- Bridges the open front of a steel channel near the end of a busbar length. It holds down the plastic comb that grips the cores, and leads earth current from the joint's cover to the channel.
- Positions: x from the joint plane, z from the centre line.
- Behind it, flush with each other: the channel's two steps, flat from z ±39.8 outward; the comb between them; and two steel spacers, 7.2 mm outside, at x 79, z ±34.5.
- M5 joint screws pass through the spacers and clamp cover, strap and spacer with about 2,500 N each.
- Two standoffs with M3 threads stand behind the comb at x 86.5, z ±31.5.
- In front, the flat floor of the steel cover must land on it.
- Free room: x 69.5 to 92.3, and z ±45.2 between the channel's flanges.
- Needed: 10,000 a year.

This part is a clamp and a conductor at once, so it is a flat steel plate, 82 x 18 x 2 mm.

- **Length.** At z ±41 it laps 1.2 mm onto the flat of each step. It thus touches the channel directly as well as through the spacers.
- **Joint screw holes.** They are 5.8 mm, which clears M5 but leaves steel over the spacer's 7.2 mm end. The 2,500 N goes straight through the plate into the spacer and doesn't bend it.
- **Strap screws.** Two countersunk M3 screws pull the plate onto comb and steps. Their heads must lie below the face, or the cover would rock on them.
- **Thickness.** The countersinks open from 3.8 to 6.7 mm at 90°, so they are 1.45 mm deep. In 2 mm sheet that leaves 0.55 mm under the cone; 1.5 mm sheet would leave a knife edge.

Galvanised DX51D is stamped and the countersinks are coined. It stays unpainted, as both faces carry earth current.

CAD program (CadQuery, mm):

```python
"""Earth strap."""

import cadquery as cq

SIDES = (1, -1)
STEP_Y = 3.2
STRAP_X, STRAP_Z, STRAP_T, STRAP_R = (73.5, 91.5), 41, 2, 1
STRAP_Y = (STEP_Y - STRAP_T, STEP_Y)
BOLT_X, BOLT_Z, BOLT_CLEAR = 79, 34.5, 5.8                  # the joint screws, holes to ISO 273 coarse
STRAP_SCREW = (86.5, 31.5)              # draws the earth strap onto the spacer and the channel's step, at 0.3 N m
M3_SINK, SINK_HOLE = 6.7, 3.8


def mid(span):
    return (span[0] + span[1]) / 2


def size(span):
    return abs(span[1] - span[0])


def facing(y):
    """The plane at depth y as seen from the front: x to the right, z up."""
    return cq.Workplane("XZ", origin=(0, y, 0))


def pair(x, z):
    return [(x, side * z) for side in SIDES]


def strap(half_height, y):
    return (
        facing(y[1])
        .center(mid(STRAP_X), 0)
        .rect(size(STRAP_X), 2 * half_height)
        .extrude(size(y))
        .edges("|Y")
        .fillet(STRAP_R)
    )


plate = (
    strap(STRAP_Z, STRAP_Y)
    .copyWorkplane(facing(STRAP_Y[0]))
    .pushPoints(pair(BOLT_X, BOLT_Z))
    .hole(BOLT_CLEAR)
    .pushPoints(pair(*STRAP_SCREW))
    .cskHole(SINK_HOLE, M3_SINK, 90)
)

result = plate
```
